Two long screws hold a small aluminium motor housing together from end to end. Depths are from the top of the washer under the head.

- Thread: M2.5 in aluminium, from 109.2 mm down, 6.6 mm long.
- Passage: at least 2.9 mm wide all the way, beside the motor's winding.
- Washer: 2.7 × 5 × 0.5 mm.
- Head: room for 7 mm across, reached only from straight behind.
- Clamping: about 1 kN each at 20 °C. The housing warms to 110 °C and grows more than steel does.
- Dry air inside a covered robot wrist.
- 4,000 a year.

Heat nearly doubles the load on this screw. Over 109 mm the aluminium outgrows the steel by 0.115 mm at 110 °C, which adds about 220 MPa, or 840 N, to the 1 kN of tightening. On the thread's 3.39 mm² that makes about 540 MPa. I therefore harden it to class 10.9, with a yield near 940 MPa.

The shank is 2.2 mm, the size from which an M2.5 thread is rolled, so the wire needs no reducing. Being thinner than the thread, it also stretches more evenly along its length and clears the passage. At 115 mm long it has 5.8 mm of thread in the aluminium and 0.8 mm to spare at the bottom. Only the last 10 mm are threaded.

A round head, 4.5 mm across and 2.5 mm high, takes a 2 mm key from behind. The screw is headed in two blows from 23MnB4 wire, rolled, hardened and blackened.

The model, in FreeCAD:

```python
"""Tie screw."""

import math

import FreeCAD as App
import Part
from FreeCAD import Vector

EDGE = 0.3
TIE_HEAD = (4.5, 2.5, 2, 1.3)
TIE_L, TIE_THREADED, TIE_SHANK = 115, 10, 2.2   # M2.5, rolled

across, high, key, socket = TIE_HEAD

outline = [
    (0, -TIE_L),
    (2.5 / 2 - EDGE, -TIE_L),
    (2.5 / 2, -TIE_L + EDGE),
    (2.5 / 2, TIE_THREADED - TIE_L),
    (TIE_SHANK / 2, TIE_THREADED - TIE_L),
    (TIE_SHANK / 2, 0),
    (across / 2, 0),
    (across / 2, high - EDGE),
    (across / 2 - EDGE, high),
    (0, high),
]
points = [Vector(r, 0, z) for r, z in outline]
half_section = Part.Face(Part.makePolygon(points + points[:1]))
screw = half_section.revolve(Vector(0, 0, 0), Vector(0, 0, 1), 360)

corner = key / 2 / math.cos(math.radians(30))
hexagon = [
    Vector(corner * math.cos(math.radians(60 * i)), corner * math.sin(math.radians(60 * i)), high - socket)
    for i in range(6)
]
hex_socket = Part.Face(Part.makePolygon(hexagon + hexagon[:1])).extrude(Vector(0, 0, socket))

result = screw.cut(hex_socket)
Part.show(result)
```
